A board gripper has parallel suction bars. The middle bar has no hanger of its own, and must be carried from the front bar near both of its ends. One member is needed at each end, 300 a year.

- Measured across the bars from a slot in the middle bar: the middle bar reaches from −100 to +20 mm, the front bar from 335 to 455 mm. Their tops are level.
- Each bar has a 10 mm T-slot for M8 nuts along its top, at 0 and at 435 mm.
- The middle bar pulls down with up to 650 N at each member.
- It may sag by 1.5 mm at most.
- Bars are shifted along their slots when board sizes change, so the joint must allow that.
- The member should be light, as it counts against the robot's payload.

Lying across both bars, the member rests on the front bar's inner edge and overhangs 335 mm to the middle bar's slot. The pull bends it there with 650 × 0.335 = 218 N m.

A 45 mm slotted aluminium profile has about 16 cm⁴. It is stressed to about 30 MPa and sags 1 mm, counting the part that bends over the front bar, so stiffness is what it is chosen for. Its own slots take M8 nuts on all four sides, so corner brackets join it to the bars without a drilled hole, and slide when a bar moves.

The length is 565 mm. It starts flush with the middle bar's rear edge and ends 10 mm past the front bar. That leaves a 42 mm bracket its full seat at the front slot. I buy the profile in 6063-T6, saw it square and have it anodised.

The part in CadQuery (millimetres):

```python
"""Cross rail. It runs along z from its end at the middle bar's rear edge, so z = 0 is the brief's -100 mm."""

import cadquery as cq

PROFILE, SLOT, SLOT_LIP, SLOT_DEEP = 45, 10, 4, 12
CROSS_RAIL_LONG = 565


def t_slot(half):
    """A 10 slot for M8 nuts, in a face that lies on the x axis and looks toward +y."""
    side = [(SLOT / 2, 1), (SLOT / 2, -SLOT_LIP), (half, -SLOT_LIP), (half, 2.5 - SLOT_DEEP), (half - 3, -SLOT_DEEP)]
    points = side + [(-x, y) for x, y in side[::-1]]
    return cq.Workplane("XY").polyline(points).close().extrude(CROSS_RAIL_LONG)


# The 45 series profile
profile = (
    cq.Workplane("XY")
    .rect(PROFILE, PROFILE)
    .extrude(CROSS_RAIL_LONG)
    .edges("|Z")
    .fillet(3)
    .faces(">Z")
    .workplane()
    .hole(10)
)

slot = t_slot(10).translate((0, PROFILE / 2, 0))
for angle in (0, 90, 180, 270):
    profile = profile.cut(slot.rotate((0, 0, 0), (0, 0, 1), angle))

voids = (
    cq.Workplane("XY")
    .rarray(PROFILE - 12.5, PROFILE - 12.5, 2, 2)
    .rect(8, 8)
    .extrude(CROSS_RAIL_LONG)
    .edges("|Z")
    .fillet(1)
)

result = profile.cut(voids)
```
